We need the beams that tie the two main girders of a 20 t rail cart together and carry the middle of its deck. The girders' facing webs stand 1,312 mm apart. Four beams lie across that gap, 670 mm from centre to centre, with their tops level at 640 mm above the rail, flush with the girders' top flanges; 10 mm deck plate rests on both. The end beams and side channels of the same frame are 180 mm deep, and the undersides should line up.

Each beam carries a strip of deck 670 mm wide at 20 kPa, which is 13.4 N/mm. The outer two also hold up hatch edges and battery or drive; allow 1 kN·m more for these. It must also resist twisting, since one wheel may stand on a low rail joint. Indoor use, with grinding dust. 240 a year.

The deck strip bends the beam with 13.4 x 1,312² / 8 = 2.9 kN·m, taking the ends as free to turn. The outer beams' extra makes it 3.9. Strength is still a small matter, and twist and depth choose the section.

An open channel would be about as good in bending but gives way easily in torsion. A closed hollow section resists both, so I use 180 x 100 x 6 in S235, standing upright. Its section modulus is about 145 cm³, which puts the stress at 27 MPa. The 180 mm depth lines up with the end beams and side channels, and the 100 mm top gives the deck plates a broad seat.

The beam is sawn square to 1,312 mm, so it fills the gap from web to web. Fillet welds join it to the webs down both sides and along the underside; the top seam gets no bead, since it is flush and the deck plate lies over it. It needs no holes and no other machining.

The model, in build123d:

```python
"""Cross member. X runs along it and Z is up; the origin is at its middle, 550 mm above the rail."""

from build123d import *

BEAM_H, BEAM_W, BEAM_WALL, BEAM_R = 180, 100, 6, 12  # hollow section of end beams and cross members
PLATE_T = 10  # webs, diaphragms, gussets and ribs
GAUGE, FLANGE_PLAY = 1435, 13  # standard-gauge rail
WHEEL_W = 130
FLANGE_T = 25
WEB_IN = 85  # from the wheel's middle to each web
WHEEL_X = (GAUGE - FLANGE_PLAY) / 2 - FLANGE_T + WHEEL_W / 2
WEB_OUT = WEB_IN + PLATE_T
CROSS_L = 2 * (WHEEL_X - WEB_OUT)


def hollow_section(width, height, plane):
    with BuildSketch(plane) as sketch:
        RectangleRounded(width, height, BEAM_R)
        RectangleRounded(width - 2 * BEAM_WALL, height - 2 * BEAM_WALL, BEAM_R - BEAM_WALL, mode=Mode.SUBTRACT)
    return sketch.sketch


with BuildPart() as beam:
    extrude(hollow_section(BEAM_W, BEAM_H, Plane.YZ), amount=CROSS_L / 2, both=True)

result = beam.part
```
